Two chips on the main board of a tape drive, one of 7 W and one of 5 W, need the same cooler, which makes 60,000 a year. Each chip is 23 × 23 mm with a flat top, and the two sit side by side across the air stream, 47 mm between centres. A cast deck hangs 3.2 mm above the chips' tops; tape runs on its other side, so no heat should be led into it. Along the air stream there are 39 mm between the board's openings for two motors. About 4 cfm of air at up to 35 °C pass through the whole duct, which is some 140 mm wide.

With only 3.2 mm of height, surface has to come from width. The sink is 44.1 mm wide, so it overhangs its chip by 10.5 mm on each side and leaves 2.9 mm to its neighbour. It is 34 mm long in the 39 available.

Its height is 2.6 mm: a 1 mm base that spreads the heat sideways, and fins of 1.6 mm. The last 0.6 mm stay open, so that the deck is not touched.

Nineteen fins, 0.9 mm thick at a pitch of 2.4, leave channels of 1.5 mm along the air. They raise the exposed outline from 44 to 105 mm, 2.4 times that of a flat plate.

The section is constant, so it is extruded in aluminium 6063 and sawn to length, with no further machining. The flat underside is bonded to the chip. Chip temperature is still to be measured.

CAD program (CadQuery, mm):

```python
"""Heat sink. It fills the duct over its chip, and stands clear of the deck: the heat goes to the air, not to the tape."""

import cadquery as cq

SINK_L, SINK_H, SINK_BASE, FINS, FIN_T, FIN_PITCH = 34, 2.6, 1, 19, 0.9, 2.4

sink = (
    cq.Workplane("XY")
    .box((FINS - 1) * FIN_PITCH + FIN_T, SINK_L, SINK_H, centered=(True, True, False))
    .faces(">Z")
    .workplane()
    .rarray(FIN_PITCH, 1, FINS - 1, 1)
    .rect(FIN_PITCH - FIN_T, SINK_L)
    .cutBlind(-(SINK_H - SINK_BASE))
)

result = sink
```
